A frameless motor needs a body to hold it in a robot joint and lead its heat to the aluminium housing. Depths run rearward from the end plate's clamping face; angles run anticlockwise, seen from the end plate.

- Housing: 142 mm bore, shoulder at 6 mm, then a 121 mm opening. Twelve M5 screws on 132 mm, first at 15°; a 4 mm dowel at 66 mm radius, 180°.
- End plate: 100.05 mm spigot, 2 mm deep.
- Stator: 100 mm, from 9 to 39 mm; windings 95 mm across, to 45 mm.
- Rear bearing 40 × 52 × 7 mm from 48 mm, then a 0.8 mm shim of 47 mm bore.
- Brake: face at 58 mm, 56 mm bore, three M3 on 73 mm, first at 60°.
- Sensor bracket: face at 56.5 mm, 94 mm bore, 108 mm outside, six M3 on 101 mm, first at 30°.
- Three 2.6 mm leads, 4.5 mm apart, at 43.6 mm radius, 240°.

Torque 4.4 N m from the motor. The reducer and the output bearing are clamped on the end plate by the same twelve screws, so the joint's peak of 459 N m passes through this part's flange to the housing. 1,500 a year.

The stator and the rear bearing must share an axis, or the rotor runs off centre in its gap. A cup turned from 6061 has both seats bored from the open end, and the alloy leads heat well.

The stator is bonded into a 100.05 mm bore, against a step at 39 mm. Behind it the bore narrows to 95.4 mm, just clear of the windings. The wall round the stator is 4 mm, and a 6 mm flange is clamped to the housing's shoulder, where the heat passes over. The joint's 459 N m passes there too, by friction at a radius of 66 mm: even at a coefficient of 0.1 it asks 5.8 kN of each of the twelve screws, and an M5 of class 8.8, fully tightened, gives about 7 kN. The body is 108 mm outside and goes through the 121 mm opening.

The 10 mm floor holds the bearing in a 52.01 mm pocket, with the shim on a lip of 46 mm bore. Behind, two low pilots centre the bracket and the brake, at 93.98 and 55.96 mm. The brake's threads go through the floor, and the bracket's are blind. Three 3.5 mm holes pass the leads.

CAD program (CadQuery, mm):

```python
"""Large motor carrier. The end plate's clamping face lies at z = 30, and the rear is toward -z."""

import cadquery as cq

PLAY = 0.04  # pilots and spigots, off the shaft
SNUG = 0.02  # pilots that centre an encoder, off the shaft
CLOSE = 0.01
BOND = 0.05  # adhesive gap round stators, rotors and cable tubes
LEAD_IN = 0.5
EDGE = 0.3
PITCH = {2: 0.4, 2.5: 0.45, 3: 0.5, 4: 0.7, 5: 0.8, 6: 1}
CLEARANCE = {2: 2.4, 2.5: 2.9, 3: 3.4, 4: 4.5, 5: 5.5}
BRACKET_PILOT, BRACKET_RIM, BRACKET_SCREWS, LEG_ANGLE = 1.5, 6, 6, 60  # the encoder bracket
PHASE_ANGLE = 240  # where the leads leave the motor

# Screws are (thread, length); bearings (bore, outside, width).
seam = 102.5
spigot, dowel = 17, (4, 10)  # seam
flange_t = 8  # output flange
gear_d, gear_pcd, gear_screws, gear_screw, hat_t = 142, 132, 12, (5, 50), 3.5
spline_w = 14
output_bearing_w = 24.5
end_plate_t, pilot, carrier_t, carrier_d, carrier_floor = 5, 2, 6, 108, 10
stator_d, stack, winding, stator_rim = 100, 30, 6, 2.5
rear_bearing, shim = (40, 52, 7), (47, 0.8)  # 6808-2RS; the shim is picked to leave the rotor 0.02 of end float
brake_d, brake_pcd, brake_screw, brake_pilot = 82, 73, (3, 25), 56
bracket_bore, bracket_screw = 94, (3, 12)
motor_wire = 2.6

# the levels of the stack
recess = spigot + 0.5
floor = seam - recess
gear_face = floor - flange_t
spline_back = gear_face - spline_w
bearing_back = spline_back - output_bearing_w
hat_back = bearing_back - hat_t
plate_back = hat_back - end_plate_t
seat = plate_back - carrier_t
motor_front = plate_back - pilot
stack_front = motor_front - 1 - winding
stack_back = stack_front - stack
motor_floor = stack_back - winding - 3
carrier_back = motor_floor - carrier_floor
bracket_face = carrier_back + BRACKET_PILOT
bracket_pcd = (bracket_bore + carrier_d) / 2
stator_seat = stator_d + BOND
phase_hole = motor_wire + 0.9
phase_radius = brake_d / 2 + motor_wire  # the motor's three leads pass between the brake and the bracket's rim
phase_pitch = motor_wire + 1.9


def half_section(corners):
    """The outline of a turned piece, from its corners (diameter, z) or (diameter, z, chamfer)."""
    points = []
    for k, (d, z, *size) in enumerate(corners):
        corner = cq.Vector(d / 2, z)
        if size:
            for near in (corners[k - 1], corners[(k + 1) % len(corners)]):
                way = (cq.Vector(near[0] / 2, near[1]) - corner).normalized()
                points.append(corner + way * size[0])
        else:
            points.append(corner)
    return [(p.x, p.y) for p in points]


def circle_of(pcd, count, z=0, start=0):
    """Places on a bolt circle."""
    return cq.Workplane("XY", origin=(0, 0, z)).polarArray(pcd / 2, start, 360, count)


_, pocket, wide = rear_bearing
room, lip, shim_seat = stator_d - 2 * stator_rim + 0.4, shim[0] - 1, motor_floor - wide - shim[1]
section = half_section([
    (stator_seat, plate_back, EDGE),
    (gear_d - PLAY, plate_back, EDGE),
    (gear_d - PLAY, seat, LEAD_IN),
    (carrier_d, seat),
    (carrier_d, bracket_face, EDGE),
    (bracket_bore - SNUG, bracket_face),
    (bracket_bore - SNUG, carrier_back, EDGE),
    (brake_pilot - PLAY, carrier_back),
    (brake_pilot - PLAY, carrier_back - 1, EDGE),
    (lip, carrier_back - 1, EDGE),
    (lip, shim_seat),
    (pocket + CLOSE, shim_seat),
    (pocket + CLOSE, motor_floor, LEAD_IN),
    (room, motor_floor),
    (room, stack_back),
    (stator_seat, stack_back),
])
carrier = cq.Workplane("XZ").polyline(section).close().revolve(360, (0, 0), (0, 1))

gear_holes = (
    circle_of(gear_pcd, gear_screws, plate_back, 180 / gear_screws)
    .circle(CLEARANCE[gear_screw[0]] / 2)
    .extrude(-carrier_t)
)
gear_dowel = (
    cq.Workplane("XY", origin=(-gear_pcd / 2, 0, plate_back))
    .circle((dowel[0] + PLAY) / 2)
    .extrude(-carrier_t)
)
brake_holes = (
    circle_of(brake_pcd, 3, carrier_back, LEG_ANGLE)
    .circle(brake_screw[0] / 2)
    .extrude(carrier_floor)
)

# A tapped hole, and its tap drill three pitches deeper.
m, length = bracket_screw
bracket_thread = round(length - BRACKET_RIM + 1.5 * PITCH[m], 1)
bracket_places = circle_of(bracket_pcd, BRACKET_SCREWS, bracket_face, 180 / BRACKET_SCREWS)
bracket_threads = bracket_places.circle(m / 2).extrude(bracket_thread)
bracket_drills = (
    circle_of(bracket_pcd, BRACKET_SCREWS, bracket_face, 180 / BRACKET_SCREWS)
    .circle((m - PITCH[m]) / 2)
    .extrude(bracket_thread + 3 * PITCH[m])
)

phase_holes = (
    cq.Workplane("XY", origin=(0, 0, carrier_back))
    .transformed(rotate=(0, 0, PHASE_ANGLE))
    .pushPoints([(phase_radius, k * phase_pitch) for k in (-1, 0, 1)])
    .circle(phase_hole / 2)
    .extrude(carrier_floor)
)

result = (
    carrier.cut(gear_holes)
    .cut(gear_dowel)
    .cut(brake_holes)
    .cut(bracket_threads)
    .cut(bracket_drills)
    .cut(phase_holes)
)
```
